This part holds a loudspeaker behind a perforated patch in the left side of a robot's base shell. The speaker is 57 mm across and 17 mm deep, weighs 50 g, and has a gasket 3.5 mm wide on its front rim. Its axis is level, runs through the patch's centre 112 mm above the floor, and its front stands upright, 274 mm from the robot's middle plane. The shell's inside lies about 280 mm from that plane at the patch's centre, curves gently and leans inward as it rises, by about 4 to 6 degrees. The patch's holes lie within a circle of 53 mm. Sound should go out through the holes and not into the base. 100 a year.

The speaker stands upright and the wall behind the holes leans, so the ring is a wedge: roughly 7 mm deep at the top and 12 at the bottom, with an outer face that repeats the shell's curve less 0.15 mm for glue. Printing it in nylon powder gives that face without a tool.

The outside is 65 mm and the bore 53 mm, which leaves every hole of the patch open and a band of 6 mm to glue to the shell. That band also closes the path between the speaker's front and the inside of the base.

From behind, a pocket of 57.3 mm, 4 mm deep, centres the speaker. Its floor is a ledge a little over 2 mm wide, on which the gasket is glued. For 50 g that is ample, and the magnet hangs free behind.

The model, in CadQuery:

```python
"""Left speaker ring."""

import math
import cadquery as cq

GLUE = 0.15
BASE_Y = -68
BASE_ROWS = ((14, 289, 330, BASE_Y, 4.4, 0), (76, 286, 327, BASE_Y, 4.4, 0), (130, 282, 322, BASE_Y, 4.3, 0.01), (195, 274, 312, -70, 4.1, 0.03), (252, 261, 294, -74, 3.8, 0.055),
             (288, 247, 272, -78, 3.6, 0.065), (311, 228, 246, -80, 3.4, 0.07), (321, 203, 203, -68, 3.2, 0.07), (324, 190, 150, -30, 2.9, 0.06), (329, 180, 118, -6, 2.7, 0.03),
             (340, 174, 105, 0, 2.6, 0), (358, 171, 101, 0, 2.6, 0))
BASE_WALL = 3.5
GRILLE_Y = -20
GRILLE_Z = 112
SPEAKER_X = 274
SPEAKER_D = 57  # outside diameter


def evened(rows, step):
    """Rows at even steps, on curves that pass through the given ones and never overshoot them."""
    steps = [math.hypot(b[0] - a[0], max(abs(b[1] - a[1]), abs(b[2] - a[2]))) for a, b in zip(rows, rows[1:])]
    rates = [[(v - u) / h for u, v in zip(a, b)] for a, b, h in zip(rows, rows[1:], steps)]
    slopes = [rates[0], *([2 * p * q / (p + q) if p * q > 0 else 0 for p, q in zip(a, b)] for a, b in zip(rates, rates[1:])), rates[-1]]
    out, count = [], round(sum(steps) / step)
    for i in range(count + 1):
        s, k = i * sum(steps) / count, 0
        while k < len(steps) - 1 and s > steps[k]:
            s, k = s - steps[k], k + 1
        t, h = s / steps[k], steps[k]
        out.append([(1 + 2 * t) * (1 - t) ** 2 * a + t * (1 - t) ** 2 * h * p + t * t * (3 - 2 * t) * b + t * t * (t - 1) * h * q for a, b, p, q in zip(rows[k], rows[k + 1], slopes[k], slopes[k + 1])])
    return out


def front_line(row, count=20):
    """Points along the front half of a row's outline, from +x to -x."""
    z, a, b, y, n, rise = row
    turns = [k * math.pi / 400 for k in range(401)]
    depths = [math.sin(t) ** (2 / n) if 0 < k < 400 else 0 for k, t in enumerate(turns)]
    fine = [(a * math.copysign(abs(math.cos(t)) ** (2 / n), math.cos(t)), d) for t, d in zip(turns, depths)]
    run = [0]
    for p, q in zip(fine, fine[1:]):
        run.append(run[-1] + math.hypot((q[0] - p[0]) / a, q[1] - p[1]))
    between, i = [], 0
    for k in range(1, count):
        s = run[-1] * k / count
        while run[i + 1] <= s:
            i += 1
        between.append([u + (v - u) * (s - run[i]) / (run[i + 1] - run[i]) for u, v in zip(fine[i], fine[i + 1])])
    return [cq.Vector(x, y - b * d, z + rise * b * d) for x, d in (fine[0], *between, fine[-1])]


def skin(rows, inset=0):
    """The smooth solid through the rows, or the one that lies inset inside it."""
    rows = evened(rows, 18)
    fronts = [front_line(row) for row in rows]
    backs = [[cq.Vector(-p.x, 2 * row[3] - p.y, 2 * row[0] - p.z) for p in line] for row, line in zip(rows, fronts)]
    last, wires = len(rows) - 1, []
    for k, row in enumerate(rows):
        edges = []
        for turn, lines in ((1, fronts), (-1, backs)):
            line, points = lines[k], []
            ends = [cq.Vector(0, -1, row[5]).normalized() * turn, cq.Vector(0, 1, -row[5]).normalized() * turn]
            for i, along in enumerate([ends[0], *(q - p for p, q in zip(line, line[2:])), ends[1]]):
                if i in (0, len(line) - 1):
                    along = cq.Vector(0, along.y, along.z)
                inward = along.cross(lines[min(k + 1, last)][i] - lines[max(k - 1, 0)][i]).normalized()
                if k in (0, last):
                    inward = cq.Vector(inward.x, inward.y, 0) * (1 / (1 - inward.z**2))
                points.append(line[i] + inward * inset)
            pace = (points[1] - points[0]).Length
            edges.append(cq.Edge.makeSpline(points, tangents=[way * pace for way in ends], parameters=list(range(len(points))), scale=False))
        wires.append(cq.Wire.assembleEdges(edges))
    return cq.Solid.makeLoft(wires)


def make_speaker_ring():
    """The right side's ring; the left one, this part, is its mirror image."""
    seat = cq.Workplane("YZ", origin=(SPEAKER_X - 4, GRILLE_Y, GRILLE_Z))
    return (
        seat.circle(SPEAKER_D / 2 + 4)
        .circle(SPEAKER_D / 2 - 2)
        .extrude(25)
        .cut(seat.circle(SPEAKER_D / 2 + GLUE).extrude(4))
        .intersect(cq.Workplane(obj=skin(BASE_ROWS, BASE_WALL + GLUE)))
    )


result = make_speaker_ring().mirror("YZ")
```
